We need a cover for the open top of a monochromator, 150 a year. Daylight that gets in reaches the detectors and spoils the baseline, and the inside of the cover must not reflect stray light.

Datum: the block's front left corner, x right, y rearward. The block's flat top is an L: 95 mm wide from y 0 to 68, then 55 mm wide up to y 104. Its rim is at least 5 mm wide. Tapped M3 holes are at (4, 6), (90, 5), (90, 62), (50.5, 99.5) and (5, 99).

A hot lamp house stands in the corner of the L, from x 58 and y 71, and rises above the block's top. Don't touch it. The lamp's round flange lies on the house, 7 mm above the block's top; it is 46 mm across with its middle at (75, 92), and so reaches over the block as far as x 52. Two self-adhesive cable mounts, 12.5 mm square, will sit on top at (36, 20) and (36, 80). The cover comes off for adjustment.

A flat plate on a flat rim is enough here, if it stays flat between screws as much as 93 mm apart. I take 2 mm aluminium 5052, laser-cut and anodised black, so that its underside swallows stray light.

The outline follows the block's L exactly and so uses the whole rim as a light trap. This also leaves 3 mm of air to the lamp house on both sides of its corner. The inner corner has a 6.5 mm radius, which still clears the house. The lamp's flange reaches 3 mm over the cover's edge, 5 mm above it, so the cover doesn't lift straight off: switch the lamp off, let it cool and take it out first.

Five 3.4 mm holes pass the M3 screws. There are no other openings, and the top is plain, so the cable mounts can be stuck on.

There is no gasket. Light has to pass 5 mm or more of closed metal joint to get in, and a test in a bright room should confirm that this is enough.

The model, in build123d:

```python
"""Optical lid. x = 0 lies 36 mm right of the block's front left corner, y = 0 is its front edge, and z = 0 is the lid's underside."""

from functools import cache
from build123d import *

RIGHT, LEFT, REAR, FRONT, UP, DOWN = (Vector(v) for v in ((1, 0, 0), (-1, 0, 0), (0, 1, 0), (0, -1, 0), (0, 0, 1), (0, 0, -1)))
CLEAR = {2.5: 2.9, 3: 3.4, 4: 4.5}
OPTIC_X = (-36, 59)
OPTIC_STEP = (19, 68, 104)
POCKET_R = 6.5
OPTIC_OUTLINE = [(OPTIC_X[0], 0), (OPTIC_X[1], 0), (OPTIC_X[1], OPTIC_STEP[1]), OPTIC_STEP[:2], OPTIC_STEP[::2], (OPTIC_X[0], OPTIC_STEP[2])]
OPTIC_LID_SCREWS, OPTIC_LID = [(-32, 6), (54, 5), (54, 62), (14.5, 99.5), (-31, 99)], 2


def at(point, z=UP, x=None):
    """The place at a point with its z along one direction, and its x along another."""
    return Location(Plane(point, x_dir=x or (REAR if abs(z.X) > 0.9 else RIGHT), z_dir=z))


def at_z(z, points):
    return [(x, y, z) for x, y in points]


def drill(profile, side, mouths):
    """Holes of a profile of (diameter, depth), which open toward a side."""
    points = [(0, 0, 0), *((d / 2, 0, -depth) for d, depth in profile), (0, 0, -profile[-1][1])]
    tool = Solid.revolve(Face(Wire.make_polygon(list(dict.fromkeys(points)))), 360, Axis.Z)
    with Locations(*[at(mouth, side) for mouth in mouths]):
        add(tool, mode=Mode.SUBTRACT)


def plain(d, depth, start=0):
    return [(d, start), (d, depth)]


def optic_outline(z):
    with BuildSketch(Plane.XY.offset(z)) as outline:
        Polygon(*OPTIC_OUTLINE, align=None)
        fillet(outline.vertices().sort_by_distance(OPTIC_STEP[:2])[0], POCKET_R)
    return outline.sketch


@cache
def make_optical_lid():
    with BuildPart() as lid:
        extrude(optic_outline(0), OPTIC_LID, dir=UP)
        drill(plain(CLEAR[3], OPTIC_LID), DOWN, at_z(0, OPTIC_LID_SCREWS))
    return lid.part


result = make_optical_lid()
```
